All in mm, with z from the servo's underside, x from its middle and axes on y 0: this see-through shell carries a micro servo's works between two 20×8.75 covers, 500,000 a year. The lower cover, at z 4.5, has 1.18 pegs at (8.95, 3.25) and (-8.95, -3.25); the upper, at z 12.9, has there a 1.2 hole and a 1.0 slot aimed at x 1.1; 1.0 screws pass the other corners. It holds a 6×10 motor with 2.2 nose (x -6.2) and a 6.6 potentiometer with 1.0 shaft and, toward the motor, a flat 2.8 off-axis (x 5.6), their bodies below z 10.9, gear pins of 0.6 (x -3.05) and 0.8 (x 1.1; its tip centres the upper cover), a 10.6×6.7 board (x 2.5, z 4.6), wheels of radius 3.51 (x 1.1, z 11.9) and 3.49 (x 5.6, z 12.75, pressed down by 30 N), and three 0.75 cores in the lower cover's 2.55 slot (x 10, z 1.25), which has a groove of radius 0.2 down each cheek at x 9.55.

Everything hangs on a deck 0.9 mm thick, so that one mould insert can form the seats of all four axes and hold their centres to 0.02 mm. Beside the larger wheel, a 0.15 mm gap and the draft leave a wall of about 0.65 mm. Tinted SAN flows into that and stays clear.

The piece is cored from below. The motor sits in a cradle 4 mm deep with 0.1 mm on the diameter for glue, and a cross wall keys the potentiometer's flat. That wall also carries a boss that deepens the main pin's seat to 2.4 mm. Both pins are only 0.005 mm tight, because SAN cracks under a heavy press fit. A raised pad round the 1 mm shaft takes the 30 N.

Upward pegs are 0.98 mm: close in the slot, loose in the hole. The screw ways widen toward both seams, so that the screws don't steer the cover. A tongue reaches down into the lead's slot and pinches the cores.

CAD program (FreeCAD, mm):

```python
"""Middle case."""

import math
import FreeCAD as App
import Part
from FreeCAD import Vector

LENGTH, WIDTH, CORNER_R = 20, 8.75, 0.25
WALL = 0.9
DRAFT, EDGE_R, INSIDE_R = 0.5, 0.2, 0.1
LEAD_IN, CATCH = 0.1, 0.3  # an edge's break, and the lead-in where a piece must find its seat unseen
SLOPE = math.tan(math.radians(DRAFT))
LOW_SEAM = 4.5
TOP_SEAM = 12.9
DECK_TOP = 11.8
DECK_UNDER = DECK_TOP - WALL
POST_X, POST_Y, POST_R = 8.95, 3.25, 1
SCREW_CORNERS = [(POST_X, -POST_Y), (-POST_X, POST_Y)]
NEAR_PEG, FAR_PEG = (POST_X, POST_Y), (-POST_X, -POST_Y)
PEG_CORNERS = [NEAR_PEG, FAR_PEG]
POST_HOLE = 1.2
PILOT_PLAY = 0.02  # on the diameter of fits that locate an axis
PEG_HEIGHT = 1
COVER_PLAY = 0.22
TOP_PEG_D = POST_HOLE - COVER_PLAY
SCREW_WAIST, SCREW_EXIT = 10.2, 1.15  # the height at which the two core pins of each screw way meet, and its diameter at the top seam
MESHES = [(0.15, 11, 31, 0.4), (0.15, 10, 45, 0.4), (0.25, 9, 26, 0.6), (0.25, 10, 25, 0.55), (0.3, 9, 20, 0.45)]
CENTRES = [3.15, 4.15, 4.5, 4.5, 4.5]  # one mould insert forms the seats of all four axes, and holds these to 0.02
CENTRE_PLAY = 0.02  # by which each pair stands further apart than its tight mesh
PRESSURE_ANGLE = 25  # for broad roots
WHEEL_ADDENDA = [1.2, 1.25, 1.1, 1.05, 1.12]
BORE_PLAY = 0.02  # bores are formed on ground core pins, and run greased on ground shafts
END_PLAY, GEAR_GAP, TIP_GAP = 0.1, 0.15, 0.15


def involute(angle):
    return math.tan(angle) - angle


def wheel_shift(mesh):
    """The profile shift at which that wheel would mesh without backlash, CENTRE_PLAY nearer to its pinion."""
    module, small, large, shift = MESHES[mesh]
    alpha, mean = math.radians(PRESSURE_ANGLE), (small + large) / 2
    working = math.acos(module * mean * math.cos(alpha) / (CENTRES[mesh] - CENTRE_PLAY))
    return mean * (involute(working) - involute(alpha)) / math.tan(alpha) - shift


WHEEL_TIPS = [module * (teeth / 2 + wheel_shift(mesh) + WHEEL_ADDENDA[mesh]) for mesh, (module, _, teeth, _) in enumerate(MESHES)]
OUTPUT_X = 5.6
MAIN_PIN_X = OUTPUT_X - CENTRES[4]
SMALL_PIN_X = MAIN_PIN_X - CENTRES[1]
MOTOR_X = SMALL_PIN_X - CENTRES[0]
MAIN_PIN_D = 0.8
MAIN_PIN_FOOT = 9.5
SMALL_PIN_D = 0.6
PIN_PRESS = 0.005  # a push fit of both pins in the deck, which strains it by less than 1%
FACE_WIDTHS = [0.8, 0.7, 0.9, 1.85, 3.4]
PAD_HEIGHT = 0.1  # of the thrust pads on which the gears stand
WHEEL_2_Z = DECK_TOP + PAD_HEIGHT
WHEEL_3_Z = WHEEL_2_Z + FACE_WIDTHS[1] + GEAR_GAP
BEARING_BOSS_D, THRUST_PAD_D = 3.2, 2.4  # on the deck, under gear 3
MOTOR_D = 6
MOTOR_NOSE_D = 2.2
CRADLE_LENGTH = 4
GLUE_GAP = 0.1
POT_D = 6.6
POT_FLAT = 2.8
POT_HEIGHT = 2.6
POT_SHAFT_D = 1
POT_FOOT = DECK_UNDER - POT_HEIGHT
BOARD_LENGTH, BOARD_WIDTH, BOARD_THICK, BOARD_R, BOARD_PLAY = 10.6, 6.7, 0.8, 0.5, 0.15
BOARD_X = POST_X - POST_R - BOARD_PLAY - BOARD_LENGTH / 2
BOARD_Z = LOW_SEAM + END_PLAY
RIB, RIB_XS, RIB_Y = 0.6, (-1.2, 7.1), 3
CORE_D = 0.75
LEAD_Z = 1.25
SLOT_WIDTH, SLOT_HEIGHT = 3 * CORE_D + 0.3, CORE_D - 0.2  # it pinches the lead's insulation
TONGUE_PLAY, GROOVE_R = 0.05, 0.2


def rim(shape, z):
    """The edges that lie flat at height z."""
    return [e for e in shape.Edges if all(abs(v.Z - z) < 1e-4 for v in e.Vertexes)]


def arc(x, y, r, start, end):
    """The start, middle and end of an arc about (x, y), between two angles in degrees."""
    angles = [math.radians(a) for a in (start, (start + end) / 2, end)]
    return [(x + r * math.cos(a), y + r * math.sin(a)) for a in angles]


def closed_wire(corners, z):
    """The wire at height z that joins the corners by lines; each corner is a single point or an arc."""
    corners = [[Vector(x, y, z) for x, y in corner] for corner in corners]
    edges = []
    for before, corner in zip(corners[-1:] + corners[:-1], corners):
        if before[-1].distanceToPoint(corner[0]) > 1e-6:
            edges.append(Part.LineSegment(before[-1], corner[0]).toShape())
        if len(corner) == 3:
            edges.append(Part.Arc(*corner).toShape())
    return Part.Wire(edges)


def rectangle(x, y, length, width, r=0):
    """The outline of a rectangle centred on (x, y), as a function of its inset."""
    def outline(inset):
        corners = []
        for i, (sx, sy) in enumerate(((1, 1), (-1, 1), (-1, -1), (1, -1))):
            if r:
                corners.append(arc(x + sx * (length / 2 - r), y + sy * (width / 2 - r), r - inset, 90 * i, 90 * i + 90))
            else:
                corners.append([(x + sx * (length / 2 - inset), y + sy * (width / 2 - inset))])
        return corners
    return outline


def drafted(outline, z_from, z_to, angle=DRAFT):
    """The outline extruded from z_from to z_to, narrowing by the mould's draft."""
    inset = abs(z_to - z_from) * math.tan(math.radians(angle))
    return Part.makeLoft([closed_wire(outline(0), z_from), closed_wire(outline(inset), z_to)], True, True)


def room(seam, end):
    """The hollow of a case piece, from its seam to its closed end, with a post left in each corner."""
    # Centres of the roundings where each post meets the end wall and the side wall
    end_x, side_y = LENGTH / 2 - WALL - EDGE_R, WIDTH / 2 - WALL - EDGE_R
    reach = POST_R + EDGE_R
    end_y = POST_Y - math.sqrt(reach ** 2 - (POST_X - end_x) ** 2)
    side_x = POST_X - reach
    lean = math.degrees(math.atan2(POST_Y - end_y, POST_X - end_x))

    def outline(inset):
        quarter = [
            arc(end_x, end_y, EDGE_R - inset, 0, lean),
            arc(POST_X, POST_Y, POST_R + inset, 180 + lean, 180),
            arc(side_x, side_y, EDGE_R - inset, 0, 90),
        ]
        corners = []
        for sx, sy in ((1, 1), (-1, 1), (-1, -1), (1, -1)):
            arcs = [[(sx * x, sy * y) for x, y in points] for points in quarter]
            corners += arcs if sx == sy else [points[::-1] for points in reversed(arcs)]
        return corners

    hollow = drafted(outline, seam, end)
    return hollow.makeFillet(INSIDE_R, rim(hollow, end))


def side_ribs(xs, inner_y):
    """Pairs of ribs that stand in from the middle of both side walls."""
    outer_y = (WIDTH - WALL) / 2
    return [rectangle(x, side * (inner_y + outer_y) / 2, RIB, outer_y - inner_y) for x in xs for side in (-1, 1)]


def bore(d, depth, lead_in=LEAD_IN, slope=0):
    """The room of a hole that rises from z = 0, with a lead-in at its mouth; d holds at the mouth, and slope is its draft."""
    profile = Part.makePolygon([
        Vector(0, 0, 0),
        Vector(d / 2 + lead_in, 0, 0),
        Vector(d / 2, 0, lead_in),
        Vector(d / 2 - slope * (depth - lead_in), 0, depth),
        Vector(0, 0, depth),
        Vector(0, 0, 0),
    ])
    return Part.Face(profile).revolve(Vector(0, 0, 0), Vector(0, 0, 1), 360)


def peg(d):
    stud = Part.makeCone(d / 2, d / 2 - SLOPE * PEG_HEIGHT, PEG_HEIGHT)
    return stud.makeChamfer(2 * LEAD_IN, rim(stud, PEG_HEIGHT))


case = drafted(rectangle(0, 0, LENGTH, WIDTH, CORNER_R), LOW_SEAM, TOP_SEAM)
case = case.cut(room(LOW_SEAM, DECK_UNDER))

# Well that sinks the first layer of gears under the seam, hollowed round the wheels of gears 2 and 3
case = case.cut(room(TOP_SEAM, DECK_TOP))
for x, mesh in ((MAIN_PIN_X, 1), (OUTPUT_X, 2)):
    case = case.cut(Part.makeCylinder(WHEEL_TIPS[mesh] + TIP_GAP, TOP_SEAM - DECK_TOP, Vector(x, 0, DECK_TOP)))

# Ribs that the board seats on, and a pair that stop its end
board_top, board_stop_x = BOARD_Z + BOARD_THICK, BOARD_X - BOARD_LENGTH / 2 - BOARD_PLAY - RIB / 2
case = case.fuse([drafted(rib, DECK_UNDER, board_top) for rib in side_ribs(RIB_XS, RIB_Y)])
case = case.fuse([drafted(rib, DECK_UNDER, LOW_SEAM) for rib in side_ribs([board_stop_x], RIB_Y - BOARD_R)])

# Lead-in for the board
board_mouth = rectangle(BOARD_X, 0, BOARD_LENGTH + 2 * CATCH, BOARD_WIDTH + 2 * (BOARD_PLAY + CATCH), BOARD_R + CATCH)
case = case.cut(drafted(board_mouth, LOW_SEAM, LOW_SEAM + CATCH + BOARD_PLAY, 45))

# Motor cradle between the end wall, a cross wall and two ribs, with the pilot of its nose
mid_wall_width, seat_depth = WIDTH - WALL, DECK_UNDER - LOW_SEAM
cradle = [rectangle(MOTOR_X + (MOTOR_D + WALL) / 2, 0, WALL + 2 * LEAD_IN, mid_wall_width)]
cradle += side_ribs([MOTOR_X], MOTOR_D / 2 - LEAD_IN)
case = case.fuse([drafted(outline, DECK_UNDER, DECK_UNDER - CRADLE_LENGTH) for outline in cradle])
motor_seat = bore(MOTOR_D + GLUE_GAP + 2 * SLOPE * seat_depth, seat_depth, slope=SLOPE)
case = case.cut(motor_seat.translated(Vector(MOTOR_X, 0, LOW_SEAM)))
case = case.cut(bore(MOTOR_NOSE_D + PILOT_PLAY, WALL, 2 * LEAD_IN).translated(Vector(MOTOR_X, 0, DECK_UNDER)))

# The potentiometer's seat clears the board's ribs; a wall keys its flat and carries the main pin's boss
pot_r = (POT_D + GLUE_GAP) / 2
case = case.cut(Part.makeCone(pot_r + SLOPE * seat_depth, pot_r, seat_depth - INSIDE_R, Vector(OUTPUT_X, 0, LOW_SEAM)))
key_x = OUTPUT_X - POT_FLAT - GLUE_GAP / 2 - WALL / 2


def pin_boss(inset):
    """The outline of the main pin's boss, which runs into the middle of the key wall."""
    r = MAIN_PIN_D / 2 + WALL - inset
    return [arc(MAIN_PIN_X, 0, r, 90, 270), [(key_x, -r)], [(key_x, r)]]


key_wall = drafted(rectangle(key_x, 0, WALL, mid_wall_width), DECK_UNDER, POT_FOOT)
key_wall = key_wall.fuse(drafted(pin_boss, DECK_UNDER, POT_FOOT))
case = case.fuse(key_wall)

# Lower bearing of the output, relieved for the wheel of gear 2. Its pad takes a push on the horn, through gear 3
bearing_foot = Vector(OUTPUT_X, 0, DECK_TOP)
bearing = Part.makeCylinder(BEARING_BOSS_D / 2, WHEEL_3_Z - PAD_HEIGHT - DECK_TOP, bearing_foot)
bearing = bearing.fuse(Part.makeCylinder(THRUST_PAD_D / 2, WHEEL_3_Z - DECK_TOP, bearing_foot))
bearing = bearing.cut(Part.makeCylinder(WHEEL_TIPS[1] + TIP_GAP, TOP_SEAM - DECK_TOP, Vector(MAIN_PIN_X, 0, DECK_TOP)))
case = case.fuse(bearing)
case = case.cut(bore(POT_SHAFT_D + BORE_PLAY, WHEEL_3_Z - DECK_UNDER, CATCH).translated(Vector(OUTPUT_X, 0, DECK_UNDER)))

# Thrust pads on the deck, and the seats into which both gear pins are pressed
for x, d, foot in ((MAIN_PIN_X, MAIN_PIN_D, MAIN_PIN_FOOT), (SMALL_PIN_X, SMALL_PIN_D, DECK_UNDER)):
    case = case.fuse(Part.makeCylinder(d, PAD_HEIGHT, Vector(x, 0, DECK_TOP)))
    case = case.cut(Part.makeCylinder((d - PIN_PRESS) / 2, WHEEL_2_Z - foot, Vector(x, 0, foot)))
    sink_r = d / 2 + LEAD_IN
    case = case.cut(Part.makeCone(0, sink_r, sink_r, Vector(x, 0, WHEEL_2_Z - sink_r)))

# Tongue that closes the lead's slot and grips the lead; its beads take a pull on the lead into the bottom cover
tongue_x, tongue_end = (LENGTH - WALL) / 2, LEAD_Z + SLOT_HEIGHT / 2
tongue_height, bead_r = LOW_SEAM - tongue_end, GROOVE_R - TONGUE_PLAY
tongue = drafted(rectangle(tongue_x, 0, WALL, SLOT_WIDTH - 2 * TONGUE_PLAY), LOW_SEAM, tongue_end)
for y in (-SLOT_WIDTH / 2, SLOT_WIDTH / 2):
    tongue = tongue.fuse(Part.makeCone(bead_r - SLOPE * tongue_height, bead_r, tongue_height, Vector(tongue_x, y, tongue_end)))
case = case.fuse(tongue)

# Screw ways, which widen toward both seams so that the screws don't steer the top cover, and pegs over the cored posts
way_depth = SCREW_WAIST - LOW_SEAM
waist_r = POST_HOLE / 2 - SLOPE * (way_depth - LEAD_IN)
for x, y in SCREW_CORNERS:
    case = case.cut(bore(POST_HOLE, way_depth, slope=SLOPE).translated(Vector(x, y, LOW_SEAM)))
    case = case.cut(Part.makeCone(waist_r, SCREW_EXIT / 2, TOP_SEAM - SCREW_WAIST, Vector(x, y, SCREW_WAIST)))
for x, y in PEG_CORNERS:
    case = case.cut(bore(POST_HOLE, DECK_TOP - LOW_SEAM, slope=SLOPE).translated(Vector(x, y, LOW_SEAM)))
    case = case.fuse(peg(TOP_PEG_D).translated(Vector(x, y, TOP_SEAM)))

result = case.removeSplitter()
Part.show(result)
```
